This hub carries the round platter of a spray turntable on its gear motor.

Take the table's top as datum. The motor shaft comes up through it, 35 mm thick, and ends at 55 mm. Its 10 mm key is 35 mm long and stops 3 mm below the end. Four M8 screw heads stand 8 mm above the top, on a 130 mm circle round the shaft.

The platter's underside is at 55 mm. It has a 40 mm centre hole and four holes for M8 screws on a 125 mm circle. Platter, hub and work together weigh about 17 kg. The motor gives 60 rpm and up to 70 N m, in both directions.

Metal dust gets everywhere, and the hub must still come off for service. We build 200 tables a year.

The platter wants a wide seat, but the set screw wants a short way to the shaft and room for its hex key. So the hub has two diameters, turned from mild steel in one piece and blackened.

The upper flange is 160 mm across and 22 mm thick. It supports the platter well outside its screw circle and gives the four M8 threads full depth. Its top is flush with the shaft's end. The lower neck is 75 mm across and 20 mm high. It ends 13 mm above the table, 5 mm above the screw heads, so nothing rubs.

At 70 N m the key sees 70 / 0.0175 = 4 kN. Over 35 × 3 mm that is 38 MPa.

An M8 set screw in the neck carries the 17 kg along the shaft. It is 23 mm above the table, so a hex key reaches it under the flange, over the screw heads. The bore has a lead-in at both ends.

The model, in build123d:

```python
"""Platter hub. z = 0 is the neck's lower end, 13 mm above the table's top."""

import math
from collections import namedtuple
from build123d import *

CUT = Mode.SUBTRACT


def up(z, x=0, y=0):
    return Plane((x, y, z), (1, 0, 0), (0, 0, 1))


def left(y, x=0, z=0):
    return Plane((x, y, z), (1, 0, 0), (0, 1, 0))


def polar(r, angle):
    return r * math.cos(math.radians(angle)), r * math.sin(math.radians(angle))


def circle_of(count, d, start=0.0):
    return [polar(d / 2, start + 360 * k / count) for k in range(count)]


def outline(points):
    """A face through points (x, y) or (x, y, corner radius)."""
    spots, runs = [Vector(p[0], p[1]) for p in points], []
    for k, p in enumerate(points):
        here = spots[k]
        if len(p) < 3 or not p[2]:
            runs.append([here])
            continue
        a, b = (spots[k - 1] - here).normalized(), (spots[(k + 1) % len(spots)] - here).normalized()
        half = math.radians(a.get_angle(b)) / 2
        leg = p[2] / math.tan(half)
        runs.append([here + a * leg, here + (a + b).normalized() * (p[2] / math.sin(half) - p[2]), here + b * leg])
    edges = []
    for run, following in zip(runs, runs[1:] + runs[:1]):
        if len(run) == 3:
            edges.append(Edge.make_three_point_arc(*run))
        if (run[-1] - following[0]).length > 1e-6:
            edges.append(Edge.make_line(run[-1], following[0]))
    face = Face(Wire(edges))
    return face if face.normal_at().Z > 0 else -face


def prism(sketch, plane, height, draft=0.0, edge=0.0):
    """The sketch raised from the plane (sunk, if height is negative), with draft and a rounded far edge."""
    face, way = plane * sketch, plane.z_dir * height
    if draft:
        solid = Solid.extrude_taper(face if height > 0 else -face, way, draft)
    else:
        solid = Solid.extrude(face, way)
    if edge:
        solid = solid.fillet(edge, solid.faces().sort_by(Axis(plane.origin, way))[-1].edges())
    return solid


def pad(sketch, plane, height, draft=0.0, edge=0.0, mode=Mode.ADD):
    if draft or edge:
        add(prism(sketch, plane, height, draft, edge), mode=mode)
    else:
        extrude(plane * sketch, height, dir=plane.z_dir, mode=mode)


def half_section(profile, plane):
    """The profile (diameter, height[, corner radius]) drawn beside the plane's normal."""
    return Plane(plane.origin, plane.x_dir, -plane.y_dir) * outline([(p[0] / 2, *p[1:]) for p in profile])


def turned(profile, plane=Plane.XY, mode=Mode.ADD):
    revolve(half_section(profile, plane), Axis(plane.origin, plane.z_dir), mode=mode)


def round_body(profile, plane=Plane.XY):
    return Solid.revolve(half_section(profile, plane), 360, Axis(plane.origin, plane.z_dir))


def ring(outside, inside, z0, z1):
    return [(inside, z0), (outside, z0), (outside, z1), (inside, z1)]


def block(x0, x1, y0, y1, z0, z1):
    return Solid.make_box(x1 - x0, y1 - y0, z1 - z0, up(z0, x0, y0))


def one(builder):
    """The finished piece, as a single solid."""
    (solid,) = builder.part.solids()
    return solid


PITCH = {3: 0.5, 4: 0.7, 5: 0.8, 6: 1.0, 8: 1.25, 10: 1.5, 12: 1.75, 14: 2.0, 16: 2.0, 20: 2.5, 30: 1.5, 36: 1.5}     # M30 and M36 are fine threads
TAP_DRILL = {3: 2.5, 4: 3.3, 5: 4.2, 6: 5.0, 8: 6.8, 10: 8.5, 12: 10.2, 14: 12.0, 16: 14.0, 20: 17.5, 30: 28.5, 36: 34.5}
POINT = 0.5 / math.tan(math.radians(70))    # height of a 140 degree drill point, in diameters
JIG_POINT = 0.5 / math.tan(math.radians(59))
STOCK = 3                                   # machining stock on castings
Holes = namedtuple("Holes", "plane spots d depth thread length sink over reamed point", defaults=(0, 0, 0, 0, False, POINT))
Seat = namedtuple("Seat", "plane d depth cored over lead", defaults=(0, 0, 0, 0))
Flat = namedtuple("Flat", "plane sketch over walls", defaults=(STOCK, False))
Spigot = namedtuple("Spigot", "plane d height outside lead", defaults=(0.6,))


def tapped_through(plane, spots, size, wall):
    return Holes(plane, spots, TAP_DRILL[size], wall + 4 * PITCH[size], size, wall + 2.2 * PITCH[size])


def pilot_drill(h):
    return round(h.d - (0.5 if h.d > 13 else 0.2), 1) if h.reamed else h.d


def drill_profile(h):
    drill = pilot_drill(h)
    depth = h.depth + 2 * h.reamed
    steps = [(h.sink, h.over + 1), (h.sink, 0)] if h.sink else []
    top = 0 if h.sink else h.over
    if not drill:
        return [(0, steps[0][1]), *steps, (0, 0)]
    if h.thread:
        steps += [(h.thread, top), (h.thread, -h.length), (drill, -h.length)]
    elif h.reamed:
        end = depth - 0.1 if h.point == JIG_POINT else h.depth      # in the jig the reamer follows the drill down
        steps += [(h.d, top), (h.d, -end), (drill, -end)]
    else:
        steps += [(drill, top)]
    return [(0, steps[0][1]), *steps, (drill, -depth), (0, -depth - h.point * drill)]


def machine(*features):
    """Cuts faces, seats and holes, in the order given."""
    for f in features:
        if isinstance(f, Holes):
            tool = round_body(drill_profile(f))
            add([f.plane.location * Pos(*spot) * tool for spot in f.spots], mode=CUT)
        elif isinstance(f, Seat):
            mouth = [(f.d + 2 * f.lead, f.over), (f.d + 2 * f.lead, 0), (f.d, -f.lead)] if f.lead else [(f.d, f.over)]
            turned([(0, f.over), *mouth, (f.d, -f.depth), (0, -f.depth)], f.plane, CUT)
        elif isinstance(f, Flat):
            pad(f.sketch, f.plane, f.over + 0.5, mode=CUT)
        elif isinstance(f, Spigot):
            turned([(f.d, 0), (f.outside, 0), (f.outside, f.height + 1), (f.d - 2 * f.lead, f.height + 1), (f.d - 2 * f.lead, f.height), (f.d, f.height - f.lead)], f.plane, CUT)
        else:
            turned(ring(f.d, 0, 0, BACK_CUTTER), f.plane, CUT)


BACK_CUTTER = 5     # width of the back-facing cutter
KEYS = {10: (3, 1.4), 14: (5, 2.3), 19: (6, 2.8), 22: (6, 2.8), 32: (10, 3.3), 35: (10, 3.3), 45: (8, 2.4)}    # DIN 6885: shaft, key width, depth in the hub; 45 is hollow and takes a low key


def keyway(shaft, z0, z1):
    width, depth = KEYS[shaft]
    add(block(0, shaft / 2 + depth, -width / 2, width / 2, z0, z1), mode=CUT)


def set_screw_hole(hub, bore, z, size):
    return tapped_through(left(hub / 2, 0, z), [(0, 0)], size, (hub - bore) / 2)


def bored(d, z0, z1, lead=0.6):
    """The inside of a turned profile, from z1 back to z0, with a lead-in at each mouth."""
    return [(d + 2 * lead, z1), (d, z1 - lead), (d, z0 + lead), (d + 2 * lead, z0)]


PLATTER_SPOTS = circle_of(4, 125)
HUB_HIGH = 42
HUB_PROFILE = [(75, 0), (75, 20), (160, 20), (160, HUB_HIGH), *bored(35, 0, HUB_HIGH, 1)]
HUB_HOLES = [set_screw_hole(75, 35, 10, 8), tapped_through(up(HUB_HIGH), PLATTER_SPOTS, 8, 22)]

with BuildPart() as p:
    turned(HUB_PROFILE)
    machine(*HUB_HOLES)
    keyway(35, -1, HUB_HIGH + 1)

result = one(p)
```
